- Shaft in a gear shaper from which the cutter's and the work table's drives part. It carries a reverser for the table.
- Datum: middle of the reverser; plus is toward the change gears.
- Plain bushes, 25 mm bore: 62.1 to 111.9 mm and −97.1 to −122 mm. Nothing may pass −127 mm.
- Two clutch gears, 25 mm bore, run loose on it between 28 and 62 mm on either side.
- A dog sleeve, 25 mm bore, slides 7.5 mm each way. Its 6 mm pin crosses the shaft, which must drive it and stop it at both ends.
- Transfer gear, 25 mm bore: −62.1 to −97 mm.
- Change gear and spacer, 32 mm bore, 10 mm keyway: together 41 mm long, from 116 mm outward. Users swap them.
- Estimated torque 15 N m, to be tested; 67 rev/min; oiled.
- 40 a year.

Everything from the bushes inward has a 25 mm bore, so the shaft is 24.96 mm there and slides in from the change-gear side through bushes, clutch gears and sleeve.

The sleeve's pin runs in a slot through the shaft, 6.04 mm wide with 15 mm between the centres of its round ends. The slot drives the pin, and its ends stop the sleeve at 7.5 mm each way. A 6 mm cross hole at −89.1 mm takes the transfer gear's pin.

Outside, a 40 mm collar, 4 mm thick, runs against the bush's flange and backs the change gear. The 31.96 mm seat beyond it has a key seat for a 10 × 8 × 36 key. It is 40.5 mm long, 0.5 mm shorter than gear and spacer, so a washer under an M10 end screw clamps these and not the shaft. One screw then frees both.

The shaft is turned between centres from C45, then key-seated, drilled and slotted.

The model, in build123d:

```python
"""Cross shaft, along z. The middle of the reverser lies at z = -294, and the change gears toward -z."""

from functools import cache
from build123d import *

LEFT, RIGHT, FRONT, BACK, DOWN, UP = (Vector(v) for v in ((-1, 0, 0), (1, 0, 0), (0, -1, 0), (0, 1, 0), (0, 0, -1), (0, 0, 1)))
ADD = Mode.ADD
CUT = Mode.SUBTRACT
CENTRE = (0, 0)


def both(half, middle=0):
    return middle - half, middle + half


KEYS = {19: (6, 6, 32, 3.5, 2.8), 32: (10, 8, 36, 5, 3.3), 38: (10, 8, 36, 5, 3.3), 45: (14, 9, 36, 5.5, 3.8), 50: (14, 9, 100, 5.5, 3.8),
        60: (18, 11, 32, 7, 4.4), 140: (18, 11, 32, 7, 4.4)}  # DIN 6885: width, height, length, depth in shaft, depth in hub
PLAY = 0.04
FLOAT = 0.1
PIN_FIT = 0.02
PIN_D = 6
SLOT_X = 167
GEAR_BOSS = -402
WORM_MODULE = 3
WORM = (48, 1)
TABLE_TEETH = 180
TRAIN_D = 25
BUSH_FLANGE = 4
MITRE_BACK = 62
DOG_SHIFT = 7.5
CHANGE_BORE = 32
CHANGE_W = 20
TRAIN_X = -(WORM[0] + WORM_MODULE * TABLE_TEETH) / 2
CHANGE_X = (GEAR_BOSS - 8 - 2 * CHANGE_W - 1, GEAR_BOSS - 8)
CHANGE_TAP_X = CHANGE_X[0] + 24  # floor of the thread for the end screw
TRANSFER_X, TRANSFER_PIN = TRAIN_X + MITRE_BACK + FLOAT, 27


def plane_of(axis, at):
    """The plane across an axis; its two coordinates are the other axes in the order x, y, z."""
    return {"x": Plane.YZ.offset(at), "y": Plane.XZ.offset(-at), "z": Plane.XY.offset(at)}[axis]


def pull(sketch, axis, span, mode):
    way = {"x": RIGHT, "y": BACK, "z": UP}[axis]
    extrude(plane_of(axis, min(span)) * sketch, amount=max(span) - min(span), dir=way, mode=mode)


def boss(axis, at, d, span, mode=ADD):
    """Rounds of diameter d along the axis, at one place or a list of places."""
    with BuildSketch() as s:
        with Locations(*(at if isinstance(at, list) else [at])):
            Circle(d / 2)
    pull(s.sketch, axis, span, mode)


def bore(axis, at, d, span):
    boss(axis, at, d, span, CUT)


def outline(corners):
    """A face from corners (u, v) or (u, v, radius)."""
    points = [c[:2] for c in corners]
    if sum(a[0] * b[1] - b[0] * a[1] for a, b in zip(points, points[1:] + points[:1])) < 0:
        points.reverse()
    with BuildSketch() as s:
        Polygon(*points, align=None)
        for u, v, r in (c for c in corners if len(c) > 2):
            fillet(s.vertices().sort_by_distance((u, v, 0))[0], r)
    return s.sketch


def turned(corners, mode=ADD):
    """A body of revolution about z from corners (radius, z)."""
    revolve(Plane.XZ * outline(corners), Axis.Z, mode=mode)


def stepped(start, steps, hole=0, lead=1):
    """A turned piece along z: each step is (diameter, z at its end); both ends have a lead-in."""
    rim, z = [], start
    for d, end in steps:
        rim += [(d / 2, z), (d / 2, end)]
        z = end
    if lead:
        (first, _), (last, _) = rim[0], rim[-1]
        rim = [(first - lead, start), (first, start + lead), *rim[1:-1], (last, z - lead), (last - lead, z)]
    turned([(hole / 2, start), *rim, (hole / 2, z)])


def key_seat(d, middle, length=None):
    """Closed seat for a parallel key, DIN 6885, on the +x side of a shaft along z."""
    width, _, usual, depth, _ = KEYS[d]
    with BuildSketch() as s:
        with Locations((0, middle)):
            SlotOverall(length or usual, width, rotation=90)
    pull(s.sketch, "x", (d / 2 - depth, d / 2 + 1), CUT)


def cross_holes(*holes):
    """Reamed pin holes through a shaft along z: each is (axis, z)."""
    for axis, z in holes:
        bore(axis, (0, z), PIN_D - PIN_FIT, both(60))


def sleeve_slot(z):
    """The dog sleeve's pin drives through this slot, whose ends stop it."""
    with BuildSketch() as s:
        with Locations((0, z)):
            SlotCenterToCenter(2 * DOG_SHIFT, PIN_D + PLAY, rotation=90)
    pull(s.sketch, "y", both(TRAIN_D), CUT)


def change_shaft(end, *holes):
    """A shaft along z whose lower end takes a change gear and a spacer."""
    stepped(CHANGE_X[0] + 0.5, [(CHANGE_BORE - PLAY, CHANGE_X[1]), (40, GEAR_BOSS - BUSH_FLANGE), (TRAIN_D - PLAY, end)])
    key_seat(CHANGE_BORE, sum(CHANGE_X) / 2)
    bore("z", CENTRE, 10, (CHANGE_X[0], CHANGE_TAP_X))
    cross_holes(*holes)


@cache
def make_cross_shaft():
    with BuildPart() as p:
        change_shaft(-SLOT_X - 2, ("x", TRANSFER_X + TRANSFER_PIN))
        sleeve_slot(TRAIN_X)
    return p.part


result = make_cross_shaft()
```
